- Holds the right side of a drone's nose camera and shields it in crashes.
- Datum: the foot of a post on the main plate; x toward the tail, y outward, z up.
- The post is 3.5 mm in diameter and 25 mm long, with a plate at each end.
- The camera's side face lies at y = -2.5. It has an M2 thread, 3.5 mm deep, at x = -6.3, z = 13.5, on which the camera tilts.
- The camera reaches 7 mm above and below that pivot. Its flat back is 5.5 mm behind it.
- With the camera level, its lens ends 8.4 mm ahead of the pivot. A separate TPU hood on the lens, 13.6 mm across, reaches 9.3 mm.
- Tilt by hand from 0 to 50° up, with a stop at each end. It must hold against vibration.
- A propeller's disc comes as near as y = 5.9, between z = 10 and 15.
- The camera weighs about 4 g. 2,000 right-hand pieces a year.

Crash protection and friction both favour a soft, tough part, so the cheek is moulded in TPU. Its sleeve has a 3.2 mm bore and is stretched over the 3.5 mm post. It fills the 25 mm between the plates, so it can't slide up or down.

The side wall is 3.5 mm thick, from the camera's face to y = 1, and reaches x = -14, beside the lens. The lens stands 0.7 to 1.3 mm further forward, depending on the tilt, so the cheek guards it only from the side; its hood takes a head-on hit. The sleeve bulges out to y = 3, which leaves about 3 mm to the propeller. Two windows, above and below the pivot, save weight.

The pivot hole is 2.2 mm, in an outside recess 0.5 mm deep. With 3 mm of wall left there, a 6 mm screw enters the camera by 3 mm and pulls the cheek against it for friction. TPU creeps and the clamping force drops, so the screw needs a nylon locking patch to stay in beside the propeller. The patch doesn't bring the force back, so the screw must be tightened again when the tilt starts to move too easily. A thread adhesive would crack the camera's ABS case.

A wedge stands 2 mm inward behind the camera. The camera's flat back meets one flank at 0° and the other at 50°, so one feature makes both stops. The sleeve is thinned at the back of its waist.

The model, in build123d:

```python
"""Cheek right. Built about its post: x along the craft, y across from the post's axis, z up from the main plate.

Places among the constants are measured from the craft's origin, which lies 21.5 behind the post's foot, 9.5 inward and 26.9 below it.
"""

import math
from build123d import *

M2_CLEAR = 2.2
GRIP = 0.3  # what is pushed into TPU is this much larger than its hole
PLATE_Z, PLATE_T = 24.4, 2.5
DECK = PLATE_Z + PLATE_T
POST_D = 3.5
POST_L = 25
FRONT_POST = (-21.5, 9.5)
TOP_Z = DECK + POST_L
NOSE_PIVOT = (-27.8, 40.4)
NOSE_RANGE = (0, 50)
NOSE_STOP_FLANK, NOSE_STOP_L = 3.6, 2
CHEEK_INNER, CHEEK_OUTER, SLEEVE_D, SLEEVE_BORE = 7, 10.5, 6, POST_D - GRIP
CHEEK_NOSE_X, CHEEK_KNEE_X, CHEEK_BROW_Z, CHEEK_CHIN_Z = -35.5, -26.5, 47, 33
CHEEK_WINDOW = [(-33, 3), (-29, 3), (-29, 7.3), (-33, 5.2)]  # x, and height over or under the pivot
CHEEK_WAIST, PIVOT_RECESS = (2.2, 7, 10), (4.6, 0.5)  # how far behind the post's axis, and heights there and outside; diameter and depth
NOSE_BACK = -5.5  # the camera's back, measured from the pivot


def polar(radius, angle, about=(0, 0)):
    return about[0] + radius * math.cos(math.radians(angle)), about[1] + radius * math.sin(math.radians(angle))


px, py = FRONT_POST
at = lambda x, z: (x - px, z - DECK)
inner, outer, back = CHEEK_INNER - py, CHEEK_OUTER - py, px + SLEEVE_D / 2
with BuildPart() as cheek:
    with BuildSketch(Plane.XZ.offset(-inner)) as side:
        Polygon(at(px, DECK), at(px, TOP_Z), at(CHEEK_KNEE_X, TOP_Z), at(CHEEK_NOSE_X, CHEEK_BROW_Z), at(CHEEK_NOSE_X, CHEEK_CHIN_Z), at(CHEEK_KNEE_X, DECK), align=None)
        fillet([v for v in side.vertices() if v.X < -1], 2.5)
    extrude(amount=outer - inner, dir=(0, 1, 0))
    chamfer([e for e in cheek.faces().sort_by(Axis.Y)[-1].edges() if e.center().X < -1], 0.7)
    with BuildSketch():
        with BuildLine():
            Polyline((CHEEK_KNEE_X - px + 1, outer - 0.7), (CHEEK_KNEE_X - px + 1, inner), (back - px - 1, inner))
            shoulder = polar(SLEEVE_D / 2, 125)
            Line((back - px - 1, inner), polar(SLEEVE_D / 2, -25))
            ThreePointArc(polar(SLEEVE_D / 2, -25), polar(SLEEVE_D / 2, 45), shoulder)
            Line(shoulder, (CHEEK_KNEE_X - px + 1, outer - 0.7))
        make_face()
    extrude(amount=POST_L)
    Hole(SLEEVE_BORE / 2)
    with BuildSketch(Plane.XZ):
        waist_x, low, high = CHEEK_WAIST
        Polygon((waist_x, (POST_L - low) / 2), (SLEEVE_D / 2, (POST_L - high) / 2), (SLEEVE_D / 2, (POST_L + high) / 2), (waist_x, (POST_L + low) / 2), align=None)
    extrude(amount=SLEEVE_D, both=True, mode=Mode.SUBTRACT)
    with BuildSketch(Plane.XZ.offset(PIVOT_RECESS[1] - outer)):
        with Locations(at(*NOSE_PIVOT)):
            Circle(PIVOT_RECESS[0] / 2)
    extrude(amount=-SLEEVE_D, mode=Mode.SUBTRACT)
    with BuildSketch(Plane.XZ.offset(-inner)):  # the camera's back lies on a flank of this wedge at each end of its range
        low, high = NOSE_RANGE
        apex = at(*polar(-NOSE_BACK / math.cos(math.radians((high - low) / 2)), -(low + high) / 2, NOSE_PIVOT))
        lower, upper = polar(NOSE_STOP_FLANK, -90 - low, apex), polar(NOSE_STOP_FLANK, 90 - high, apex)
        Polygon(apex, lower, (upper[0], lower[1]), upper, align=None)
    extrude(amount=NOSE_STOP_L)
    with BuildSketch(Plane.XZ) as windows:
        for way in (1, -1):
            Polygon(*[at(x, NOSE_PIVOT[1] + way * h) for x, h in CHEEK_WINDOW[::way]], align=None)
        fillet(windows.vertices(), 0.5)
        with Locations(at(*NOSE_PIVOT)):
            Circle(M2_CLEAR / 2)
    extrude(amount=SLEEVE_D, both=True, mode=Mode.SUBTRACT)

result = cheek.part
```
